The shaft joins the spinning bell of a small quadcopter motor to its two bearings; 24,000 a year are needed, four to an aircraft. Heights are from the motor's mounting face. The bearings have 2 mm bores and outer faces at 0 and 9 mm, each covered by a 0.3 mm washer. On the upper washer lies a curved spring washer, 4 mm across, which must be held at a height of 0.2 mm; the bearings' inner rings have to slide for it to work. The bell has a 2 mm bore from 10.2 to 13 mm, and above it the propeller has a 1.5 mm pilot hole, 3 mm deep. Two propeller screws end at 10.3 mm, their flanks 1.5 mm from the axis. Under the mounting face the arm, 3 mm thick, has a 6 mm through hole for the shaft's lower end. Thrust pulls up with 3.7 N at 28,000 rpm and has to reach the lower washer.

Bearings that slide on the shaft would wear a soft one, so it is turned from 420 stainless, hardened and then ground.

The journal is 1.99 mm, which lets the inner rings slide. The seat in the bell is 2.012 mm, a press fit, and the pilot 1.46 mm, standing 2.8 mm into the propeller.

A 4.2 mm collar at 9.5 mm backs the spring washer at its fitted height. A groove just under the lower washer takes a 1.5 mm retaining clip, which passes the thrust to the bearing. The distance between collar and groove sets the preload, so both are turned in one chucking.

Above the 0.3 mm collar a 2.8 mm neck runs up to the bell and stops it during pressing. The depth of the press therefore has no effect on the end float. The neck is thinner than the collar because of the propeller's screws: they end 0.5 mm above the collar.

The part in FreeCAD (millimetres):

```python
"""Motor shaft. The neck stops it in the bell and the collar bears on the spring washer, so that the depth of the press doesn't set the rotor's end float."""

import FreeCAD as App
import Part
from FreeCAD import Vector

TUBE_TOP = 9
BEARING_BORE = 2
JOURNAL = BEARING_BORE - 0.01
SHIM_T = 0.3
COLLAR_D, COLLAR_T, NECK_D = 4.2, 0.3, 2.8  # the neck above the collar leaves room for the propeller's screws
WAVE_FITTED = 0.2
BELL_TOP = 13
BELL_ROOF = 10.2
SHAFT_SEAT = BEARING_BORE + 0.012
PILOT_D = 1.5
PILOT_PLAY = 0.04
PILOT_H = 2.8
SHAFT_END, GROOVE_D, GROOVE_W, CLIP_T = -1.6, 1.5, 0.5, 0.4  # groove for DIN 6799 1.5
COLLAR_Z = TUBE_TOP + SHIM_T + WAVE_FITTED
CLIP_Z = -SHIM_T - CLIP_T


def turned(points):
    """The solid of revolution about z of a half section (r, z)."""
    wire = Part.makePolygon([Vector(r, 0, z) for r, z in points + points[:1]])
    return Part.Face(wire).revolve(Vector(0, 0, 0), Vector(0, 0, 1), 360)


r, seat, pilot, collar, neck = JOURNAL / 2, SHAFT_SEAT / 2, (PILOT_D - PILOT_PLAY) / 2, COLLAR_D / 2, NECK_D / 2
groove, back, top = CLIP_Z + GROOVE_W, COLLAR_Z + COLLAR_T, BELL_TOP + PILOT_H
shaft = turned([(0, SHAFT_END), (r - 0.2, SHAFT_END), (r, SHAFT_END + 0.2), (r, CLIP_Z), (GROOVE_D / 2, CLIP_Z), (GROOVE_D / 2, groove), (r, groove), (r, COLLAR_Z),
                (collar, COLLAR_Z), (collar, back), (neck, back), (neck, BELL_ROOF), (seat, BELL_ROOF), (seat, BELL_TOP - 0.3),
                (pilot, BELL_TOP), (pilot, top - 0.2), (pilot - 0.2, top), (0, top)])

result = shaft
Part.show(result)
```
